Two dust pipes run along the sides of a wall grinder, and this part holds both of them at its rear end.

It mounts on an upright frame plate, 12 mm thick. Use the plate's mid-plane and the grinder's centre as datum. The plate's side edges are 138 mm from the centre and have M6 threads 25 and 95 mm below it; its lower edge is at −110 mm. A sheet cover ends 67 mm ahead of the mid-plane.

Each pipe sits in a bought clamp with an M10 thread in its foot, 57 mm from the pipe's axis. The clamps belong 53 mm behind the mid-plane, the left one 98 mm and the right one 12 mm above centre as seen from behind, with the pipes about 200 mm out.

The hoses can pull each pipe lengthwise with 300 N. The grinder turns through all positions. 150 a year.

Both pipes hang on the same frame, so one U-shaped strap passes under it and carries both clamps. Hose pull on one side still goes almost wholly into that side's two M6 screws. From the higher clamp, 193 mm above the lower screw, it loads the upper one crosswise with 300 × 193 / 70 = 827 N, or 41 MPa over its 20.1 mm².

The strap is 8 mm S355, laser-cut and bent twice with a 12 mm inner radius. It fits over the 276 mm frame and passes 32 mm below it. It starts 59 mm ahead of the mid-plane, 8 mm clear of the cover.

From 24 mm behind the mid-plane only two arms go on, each 44 mm high, at their own clamp heights. The rest is cut away to save weight. A 300 N pull acts 57 + 4 = 61 mm from an arm's mid-thickness, and bends it with 18.3 N m. Across the 11 mm clamp hole, 33 × 8² / 6 = 352 mm³ makes that 52 MPa. At the frame's edge the lever is 65 mm, and the screws hold 19.5 N m over half the plate's thickness, 6 mm: 3250 N, or 162 MPa if one screw took it all. An M6 of class 8.8 yields at 640 MPa.

The part in build123d (millimetres):

```python
"""Pipe bracket. x runs to the rear, with the frame plate's mid-plane at x = 217; y and z start at the grinder's centre, and z is up."""

from collections import namedtuple
from math import atan2, cos, degrees, dist, hypot, radians, sin, tan
from build123d import *

M3, M4, M6, M8, M10, M12, M16 = 3, 4, 6, 8, 10, 12, 16
CLEAR = {M3: 3.2, M4: 4.5, M6: 6.6, M8: 9, M10: 11, M12: 13.5, M16: 17.5}
TUBE_X = (-690, 229)
SADDLE_T = 12
STRAP_X, STRAP_T, STRAP_Y, STRAP_BOTTOM, STRAP_TAB, STRAP_SCREW_Z = (158, 241), 8, 146, -150, 22, (-95, -25)
PIPE_CLAMP_X = 270
PIPE_Z = (98, 12)


def polar(start, length, angle):
    return start[0] + length * cos(radians(angle)), start[1] + length * sin(radians(angle))


def heading(a, b):
    return degrees(atan2(b[1] - a[1], b[0] - a[0]))


X, Y, Z = Vector(1, 0, 0), Vector(0, 1, 0), Vector(0, 0, 1)


def at(x=0, y=0, z=0, up=Z, ahead=None):
    """A place whose z points along up, and whose x along ahead."""
    return Location(Plane((x, y, z), ahead or (Y if abs(up.X) > 0.9 else X - up * up.X), up))


def closed(bends):
    """A face from corners (start, middle, end), with straight sides between them."""
    edges = []
    for (start, middle, end), following in zip(bends, bends[1:] + bends[:1]):
        if dist(start, end) > 1e-6:
            edges.append(Edge.make_three_point_arc(start, middle, end))
        if dist(end, following[0]) > 1e-6:
            edges.append(Edge.make_line(end, following[0]))
    face = Face(Wire(edges))
    return face if face.normal_at().Z > 0 else -face


def outline(*corners):
    """A polygon of (x, y) or (x, y, radius)."""
    bends = []
    for before, corner, after in zip(corners[-1:] + corners[:-1], corners, corners[1:] + corners[:1]):
        radius, coming = corner[2] if len(corner) > 2 else 0, heading(before, corner)
        turn = (heading(corner, after) - coming + 180) % 360 - 180
        back, inward = radius * tan(radians(abs(turn) / 2)), coming + turn / 2 + (90 if turn > 0 else -90)
        bends.append((polar(corner, -back, coming), polar(corner, hypot(back, radius) - radius, inward), polar(corner, back, coming + turn)))
    return closed(bends)


Fold = namedtuple("Fold", "plane line thickness radius")


def folded(fold):
    """The section of a sheet folded along a line, with its thickness to the left; a corner may give an inner radius of its own."""
    plane, line, thickness, radius = fold
    near, far = [], []
    for k, corner in enumerate(line):
        coming, going = heading(*line[max(k - 1, 0):][:2]), heading(*line[min(k, len(line) - 2):][:2])
        turn, inner = (going - coming + 180) % 360 - 180, corner[2] if len(corner) > 2 else radius
        radii = (0, 0) if k in (0, len(line) - 1) else (inner + thickness, inner) if turn > 0 else (inner, inner + thickness)
        near.append((*corner[:2], radii[0]))
        far.append((*polar(corner, thickness / cos(radians(turn / 2)), coming + turn / 2 + 90), radii[1]))
    return plane * outline(*near, *far[::-1])


def rod(d, start, end, places=(Location(),), mode=Mode.ADD):
    """A round boss from start to end along each place's z."""
    with Locations(*[(p if isinstance(p, Location) else Pos(*p)) * Pos(0, 0, (start + end) / 2) for p in places]):
        Cylinder(d / 2, abs(end - start), mode=mode)


def bore(d, start, end, places=(Location(),)):
    rod(d, start, end, places, Mode.SUBTRACT)


def block(x, y, z, place=Location(), mode=Mode.ADD):
    """A block; each size is a width about the middle, or (from, to)."""
    spans = [s if isinstance(s, tuple) else (-s / 2, s / 2) for s in (x, y, z)]
    with Locations(place * Pos(*[sum(s) / 2 for s in spans])):
        Box(*[abs(s[1] - s[0]) for s in spans], mode=mode)


def pocket(x, y, z, place=Location()):
    block(x, y, z, place, Mode.SUBTRACT)


STRAP_FOLD = Fold(Plane.YZ.offset(STRAP_X[0]), [(-STRAP_Y, PIPE_Z[0] + STRAP_TAB), (-STRAP_Y, STRAP_BOTTOM), (STRAP_Y, STRAP_BOTTOM), (STRAP_Y, PIPE_Z[1] + STRAP_TAB)], STRAP_T, 12)

with BuildPart() as strap:
    extrude(folded(STRAP_FOLD), PIPE_CLAMP_X + 18 - STRAP_X[0])
    for s, z in zip((-1, 1), PIPE_Z):
        pocket((STRAP_X[1], PIPE_CLAMP_X + 20), (0, s * STRAP_Y), (STRAP_BOTTOM, z - STRAP_TAB))
        bore(CLEAR[M10], -STRAP_T, 0, [at(PIPE_CLAMP_X, s * STRAP_Y, z, Y * s)])
    bore(CLEAR[M6], -STRAP_Y, STRAP_Y, [at(TUBE_X[1] - SADDLE_T, 0, z, Y) for z in STRAP_SCREW_Z])

result = strap.part
```
